We need the wheel centre that joins a rubber tyre to a small gearmotor on a desktop robot car: 20,000 a year, indoor use, pushed on by a pupil without tools.

Positions count outward from the tyre's middle plane, in mm. The motor's shaft is 3 in diameter, 2.5 over its flat, and runs from -4.5 to +5.5. The gearbox face is at -4.5, its section is 12 x 10, and a boss of 4 diameter stands 1 proud round the shaft. The motor's clamp and the deck begin at -11.5.

The tyre's bore is 26.8 unstretched. Its two beads lie between 4.2 and 6.3 on each side of the middle plane; between them it is hollow out to a radius of 19. Nothing may stand outside the tyre's wall at +9.5.

Each wheel carries 1.6 N and slips at 0.035 N m. Held by hand, the motor can reach about 0.2 N m.

ABS, injection moulded, gives the D-bore and the tyre's seat in one piece. The rim is about 28.2 mm across, so it stretches the tyre by 5 %. Twelve teeth reach out to a radius of 16.3 between the beads and stop the tyre from walking sideways.

The back is hollow, 25 mm across, and swallows the gearbox. The shaft's boss ends at -3, 0.5 mm clear of the motor's boss. Six spokes stiffen the 1.6 mm face.

Four crush ribs in the bore each bite 0.1 mm into the shaft's space, and a radial slit lets the boss spring, so the hub pushes on by hand. At slip, the flat carries 0.035 N m / 0.75 mm = 47 N over about 8 mm², or 6 MPa on average. A hand-held stall raises that to over 30 MPa, and more at the flat's edge, so the ABS may yield there; this must be tested.

The rim tapers 1° both ways from the mould's parting at -4.2.

The model, in CadQuery:

```python
"""Hub. z points outward from the tyre's middle plane."""

from math import cos, radians, sin, sqrt, tan
import cadquery as cq

SIDES = (1, -1)  # left, right
DRAFT = 1
SHAFT_D = 3
SHAFT_FLAT = 2.5
TYRE_BEAD = (4.2, 6.3)
HUB_D, HUB_WALL, HUB_FACE, HUB_BACK = 28, 1.6, 6, -8  # from the tyre's middle plane
HUB_DISH_D, HUB_DISH, HUB_PAD_D, HUB_BOSS_D, HUB_BOSS_END = 23, 0.3, 6.5, 6.5, -3
HUB_TEETH, HUB_TOOTH_R, HUB_TOOTH_W, HUB_SPOKES, HUB_SPOKE_W = 12, 16.3, 1.4, 6, 1
HUB_PARTING = -TYRE_BEAD[0]
SLIT_W, SLIT_LENGTH = 1, 7.3
RIB_R, RIB_GRIP, RIB_ANGLES = 0.4, 0.1, (45, 110)  # crush ribs that grip the N20's 3 mm D-shaft, on each side of the slit


def d_section(plane):
    """The N20's D-shaft; the flat looks toward -x."""
    flat_x = SHAFT_D / 2 - SHAFT_FLAT
    flat_y = sqrt((SHAFT_D / 2) ** 2 - flat_x**2)
    return plane.moveTo(flat_x, -flat_y).threePointArc((SHAFT_D / 2, 0), (flat_x, flat_y)).close()


under_face = HUB_FACE - HUB_DISH - HUB_WALL
slope = tan(radians(DRAFT))

# rim, and the teeth that lie between the tyre's beads
parting_r = HUB_D / 2 + (HUB_FACE - HUB_PARTING) * slope
hub = (
    cq.Workplane("XZ")
    .polyline([
        (0, HUB_BACK),
        (parting_r - (HUB_PARTING - HUB_BACK) * slope, HUB_BACK),
        (parting_r, HUB_PARTING),
        (HUB_D / 2, HUB_FACE),
        (0, HUB_FACE),
    ])
    .close()
    .revolve(360, (0, 0, 0), (0, 1, 0))
    .edges(">Z")
    .fillet(0.5)
)
teeth = (
    cq.Workplane("XY", origin=(0, 0, HUB_PARTING))
    .polarArray(HUB_TOOTH_R - 1.5, 0, 360, HUB_TEETH)
    .rect(3, HUB_TOOTH_W)
    .extrude(-2 * HUB_PARTING, taper=DRAFT)
)
hub = hub.union(teeth)

# hollow for the gearbox, with spokes and the shaft's boss
hollow = (
    cq.Workplane("XY", origin=(0, 0, HUB_BACK))
    .circle(HUB_D / 2 - HUB_WALL + 0.3)
    .extrude(under_face - HUB_BACK, taper=DRAFT)
    .faces(">Z")
    .edges()
    .fillet(0.6)
)
inside = cq.Plane(origin=(0, 0, under_face), xDir=(1, 0, 0), normal=(0, 0, -1))
boss = cq.Workplane(inside).circle(HUB_BOSS_D / 2).extrude(under_face - HUB_BOSS_END, taper=DRAFT)
spokes = (
    cq.Workplane(inside)
    .polarArray((HUB_D / 2 - 1 + 2.5) / 2, 180 / HUB_SPOKES, 360, HUB_SPOKES)
    .rect(HUB_D / 2 - 1 - 2.5, HUB_SPOKE_W)
    .extrude(4 * HUB_SPOKE_W, taper=DRAFT)
)
hub = hub.cut(hollow).union(boss).union(spokes)

# dished face
dish = (
    cq.Workplane("XZ")
    .polyline([
        (HUB_PAD_D / 2, HUB_FACE),
        (HUB_PAD_D / 2 + 1.5, HUB_FACE - HUB_DISH),
        (HUB_DISH_D / 2 - 1.5, HUB_FACE - HUB_DISH),
        (HUB_DISH_D / 2, HUB_FACE),
    ])
    .close()
    .revolve(360, (0, 0, 0), (0, 1, 0))
)
hub = hub.cut(dish)

# D-bore with its ribs and lead-in, and the slit that lets it spring
boss_end = cq.Workplane("XY", origin=(0, 0, HUB_BOSS_END))
length = HUB_FACE - HUB_BOSS_END
rib_r = SHAFT_D / 2 - RIB_GRIP + RIB_R
ribs = (
    cq.Workplane("XY", origin=(0, 0, HUB_BOSS_END))
    .pushPoints([(rib_r * cos(radians(angle)), s * rib_r * sin(radians(angle))) for angle in RIB_ANGLES for s in SIDES])
    .circle(RIB_R)
    .extrude(length)
)
bore = d_section(boss_end).extrude(length).cut(ribs)
slit = (
    cq.Workplane("XY", origin=(0, 0, HUB_BOSS_END))
    .center(SLIT_LENGTH / 2, 0)
    .rect(SLIT_LENGTH + 2 * length * slope, SLIT_W + 2 * length * slope)
    .extrude(length, taper=DRAFT)
)
lead_in = cq.Workplane(
    obj=cq.Solid.makeCone(SHAFT_D / 2 + 0.4, SHAFT_D / 2 - 0.6, 2, cq.Vector(0, 0, HUB_BOSS_END), cq.Vector(0, 0, 1))
)
hub = hub.cut(bore).cut(slit).cut(lead_in)

result = hub
```
